Design the swinging strap of an outdoor padlock hasp, which drops over a staple and is lifted again with one finger. From the hinge axis, 4.15 mm above a door and frame that are level, it meets a 4 mm pin, a fixed middle knuckle 19.2 mm long and 4.15 mm in radius, and at 90 mm a staple of 6 mm wire with legs 25 mm apart in line with the strap and 6.8 mm at the feet, on a plate 2 mm high that runs from 67.5 to 112.5 mm; closed, it must cover 8 mm screw heads on the centre line at 10 and 33.5 mm, 12.5 mm either side at 14.5 mm, and 11 mm either side at 74 and 106 mm. It carries 500 N along its length, must accept a staple 1.5 mm out of place lengthwise, and is made 200,000 times a year.

The strap is a lock link and a screw cover in one. I make it from 2 mm 304 strip in a progressive die, 39.5 mm wide, so that it covers all the screw heads.

The slot is 36 × 8.5 mm. The closed strap lies round the staple's feet, 31.8 mm long over both and 6.8 mm thick, which leaves 2.1 mm at each end, enough for a staple 1.5 mm out of place, and 0.85 mm at each side. The shallow edge notches are where the die parts one strap from the next.

Two knuckles, each 9.85 mm long, curl under round a 4.3 mm bore and stop 0.4 mm short of the sheet. The gap between them is 19.8 mm, 0.6 mm more than the fixed knuckle. At 500 N the sheet beside them sees 500 × 3.15 / 13.1 + 500 / 39.4 = 133 MPa.

Two hollow corners narrow the tip to a 24 mm tab. It is bent up 35°, which puts its edge about 5 mm above the frame for a fingertip.

CAD program (CadQuery, mm):

```python
"""Strap. Origin on the pin's axis; the strap runs toward -y above it."""

from math import radians, sqrt
import cadquery as cq

SHEET = 2  # thickness of the strip
EDGE_R = 1  # smallest corner of a punch
PIN_D, PIN_PLAY = 4, 0.3  # a thin pin keeps the pull close to the sheet, which bends less
BORE_R = (PIN_D + PIN_PLAY) / 2
CURL = 295  # degrees: each knuckle ends just short of its sheet
GAP_W, GAP_ROOT = 19.8, 4.5  # between the strap's knuckles
STRAP_W = 39.5
NOTCH_AT, NOTCH_L, NOTCH_DEPTH, NOTCH_SLANT = 17.7, 10, 2.2, 1.3
SLOT_AT, SLOT_L, SLOT_W = 90, 36, 8.5  # passes a staple that is fitted 2 mm too near or too far
SCALLOP_X, SCALLOP_AT, SCALLOP_R = 26, 124, 14  # the two hollow corners of the tip
TAB_AT, TAB_R, TAB_ANGLE, TAB_L = 116, 3, 35, 5
K_FACTOR = 0.43  # place of the neutral layer in a bend
TAB_BEND_L = radians(TAB_ANGLE) * (TAB_R + K_FACTOR * SHEET)
HEEL = (TAB_AT, BORE_R + SHEET + TAB_R)  # centre of the tab's bend, from the pin


def tip_width(along):
    """The strap's width between the two scallops."""
    return 2 * (SCALLOP_X - sqrt(SCALLOP_R**2 - (SCALLOP_AT - along) ** 2))


underside = cq.Plane.named("XY", (0, 0, BORE_R))


def bent(share):
    """The underside's place at a share of the tab's bend."""
    return (
        cq.Location((0, -HEEL[0], HEEL[1]))
        * cq.Location((0, 0, 0), (1, 0, 0), -share * TAB_ANGLE)
        * cq.Location((0, 0, -TAB_R - SHEET))
    )


scallops = (
    cq.Workplane(underside)
    .pushPoints([(-SCALLOP_X, -SCALLOP_AT), (SCALLOP_X, -SCALLOP_AT)])
    .circle(SCALLOP_R)
    .extrude(SHEET)
)
gap = cq.Workplane(underside).rect(GAP_W, 2 * GAP_ROOT).extrude(SHEET).edges("|Z").fillet(EDGE_R)
strap = (
    cq.Workplane(underside)
    .center(0, -TAB_AT / 2)
    .rect(STRAP_W, TAB_AT)
    .center(0, TAB_AT / 2 - SLOT_AT)
    .slot2D(SLOT_L, SLOT_W, 90)
    .extrude(SHEET)
    .cut(scallops)
    .edges("|Z")
    .edges("<X or >X")
    .edges("<Y")
    .fillet(EDGE_R)
    .cut(gap)
)

# edge notches, where the die parts one strap from the next
floor = NOTCH_L / 2 - NOTCH_SLANT
notch = (
    cq.Workplane(underside)
    .center(STRAP_W / 2, -NOTCH_AT)
    .polyline([(0, NOTCH_L / 2), (-NOTCH_DEPTH, floor), (-NOTCH_DEPTH, -floor), (0, -NOTCH_L / 2)])
    .close()
    .extrude(SHEET)
    .edges("|Z")
    .edges("<X")
    .fillet(EDGE_R)
)
strap = strap.cut(notch).cut(notch.mirror("YZ"))

# two knuckles, curled under
knuckle_x = (STRAP_W + GAP_W) / 4
knuckles = (
    cq.Workplane("XZ")
    .pushPoints([(-knuckle_x, BORE_R + SHEET / 2), (knuckle_x, BORE_R + SHEET / 2)])
    .rect((STRAP_W - GAP_W) / 2, SHEET)
    .revolve(CURL, (0, 0, 0), (-1, 0, 0))
)

# finger tab: the scallops run on through the bend
sections = [
    cq.Workplane("XZ")
    .center(0, SHEET / 2)
    .rect(tip_width(TAB_AT + share * TAB_BEND_L), SHEET)
    .val()
    .moved(bent(share))
    for share in (0, 0.25, 0.5, 0.75, 1)
]
bend = cq.Workplane(obj=cq.Solid.makeLoft(sections))

tab_scallops = (
    cq.Workplane("XY")
    .center(0, TAB_AT + TAB_BEND_L - SCALLOP_AT)
    .pushPoints([(-SCALLOP_X, 0), (SCALLOP_X, 0)])
    .circle(SCALLOP_R)
    .extrude(SHEET)
)
tab = (
    cq.Workplane("XY")
    .center(0, -TAB_L / 2)
    .rect(STRAP_W, TAB_L)
    .extrude(SHEET)
    .cut(tab_scallops)
    .edges("|Z")
    .edges("<Y")
    .fillet(EDGE_R)
)
tab = cq.Workplane(obj=tab.val().moved(bent(1)))

result = strap.union(knuckles).union(bend).union(tab)
```
